- Job: join a cross brace to a drone's two front skid legs. Two of these parts face each other round each leg.
- Leg: aluminium tube, 20 mm outside, not to be drilled here. Datum is its axis, and the plane through both legs' axes.
- Brace: flat bar 10 x 3 mm with a 4.5 mm hole at each end, 18.5 mm from the leg's axis. Its near face lies 4.4 mm from the datum plane. It runs 13 degrees off square to the leg.
- A small aerial hangs at one end of the brace.
- Worst load: about 400 N pull along the brace in a hard landing, of which 90 N acts along the leg.
- Mud, rain, fertiliser and sun.
- 3,200 a year.

The leg may not be drilled, so the part has to grip by friction. Two equal halves do this with one mould. Each starts 0.4 mm from the datum plane, and the 0.8 mm gap between them lets the bolts squeeze the tube.

Glass-filled nylon doesn't corrode against the aluminium and is stiff enough to hold the grip. The wall over the tube is 3.5 mm. The ears are 4 mm thick and end at 4.4 mm, where the brace lies. Both have 4.5 mm holes at 18.5 mm, so either half fits either way round.

The part is 24 mm long on the tube, which spreads the grip. It opens toward the datum plane, and its outer sides have 1.5 degrees of draft, so the mould needs no slides.

The part in CadQuery (millimetres):

```python
"""Leg clamp. Half of a clamp: the leg runs along y, and z = 0 is the plane through its axis."""

import cadquery as cq

CLEAR = {3: 3.4, 4: 4.5, 5: 5.5}  # ISO 273 clearance holes
SIDES = (-1, 1)

PINCH_GAP = 0.4
LEG_D = 20
STRAP_BOLT = 18.5
STRAP_EAR = 4.4
STRAP_W = 24

outline = cq.Sketch().rect(2 * (STRAP_BOLT + 6), STRAP_W).vertices().fillet(4)
tapered = (
    cq.Workplane("XY", origin=(0, 0, PINCH_GAP))
    .placeSketch(outline)
    .extrude(15 - PINCH_GAP, taper=1.5)
)

clamp = (
    cq.Workplane("XZ")
    .circle(LEG_D / 2 + 3.5)
    .extrude(STRAP_W / 2 + 1, both=True)
    .union(cq.Workplane("XY").box(60, STRAP_W + 2, STRAP_EAR, centered=(True, True, False)))
    .intersect(tapered)
    .cut(cq.Workplane("XZ").circle(LEG_D / 2).extrude(STRAP_W, both=True))
    .cut(
        cq.Workplane("XY")
        .pushPoints([(side * STRAP_BOLT, 0) for side in SIDES])
        .circle(CLEAR[4] / 2)
        .extrude(6)
    )
)

result = clamp
```
